A removable lifting fork hooks into a carriage by two upright ribs. This part ties the ribs to each other and to the fork's rear member. Heights are from that member's underside.

- The rear member is a tube, 64 mm high and much wider than the ribs. Its front face is flat between corners of 4.5 mm radius.
- The ribs are 12 mm thick and 54.7 mm deep. They lie 56 to 68 mm either side of centre and run 234 mm down. Their front edges are flush with the member's face.
- The carriage's front face is 2 mm behind those edges, and its top is level with the underside of the member.
- The load's moment on the ribs is 1.12 kN·m, 1.68 kN·m in the proof test. It squeezes their front edges, or stretches them when the fork is turned over.
- 1,500 a year, used outdoors.

Joined across their front edges, the two ribs act as one channel, and this plate becomes its front flange. The forces at the channel's front and rear act about 42 mm apart, so the proof moment makes each 1,680 / 0.042 = 40 kN. The plate takes about 73% of the front one, 29 kN, and the ribs' own front parts take the rest. Over 138 x 4 mm that is 53 MPa, which is modest for S355.

The plate runs the ribs' full 234 mm and on up the 64 mm face of the rear member, so one piece ties all three. Over the ribs it is 138 mm wide, 1 mm past their outer faces. At the rear member it widens to 176 mm for a longer weld. Its top edge and the steps lie over the member's round corners, so the weld there has to fill the groove behind the plate. The step sits 1 mm above the member's underside, clear of the carriage's top.

It is a flat laser-cut blank with no bends or holes, powder coated with the fork.

The part in FreeCAD (millimetres):

```python
"""Fork plate."""

import FreeCAD as App
import Part
from FreeCAD import Vector

MOUTH = 140
FORK_TUBE = (38, 64)
FORK_PLATE_W = 176
FORK_PLATE_T = 4
FORK_DROP = 234


def plate(outline, t, radius):
    """A flat plate with round corners."""
    points = [Vector(x, y, 0) for x, y in outline]
    part = Part.Face(Part.makePolygon(points + points[:1])).extrude(Vector(0, 0, t))
    corners = [e for e in part.Edges if e.BoundBox.ZLength > t / 2]
    return part.makeFillet(radius, corners)


half = [(MOUTH / 2 - 1, -FORK_DROP), (MOUTH / 2 - 1, 1), (FORK_PLATE_W / 2, 1), (FORK_PLATE_W / 2, FORK_TUBE[1])]

result = plate(half + [(-x, y) for x, y in reversed(half)], FORK_PLATE_T, 0.5)
Part.show(result)
```
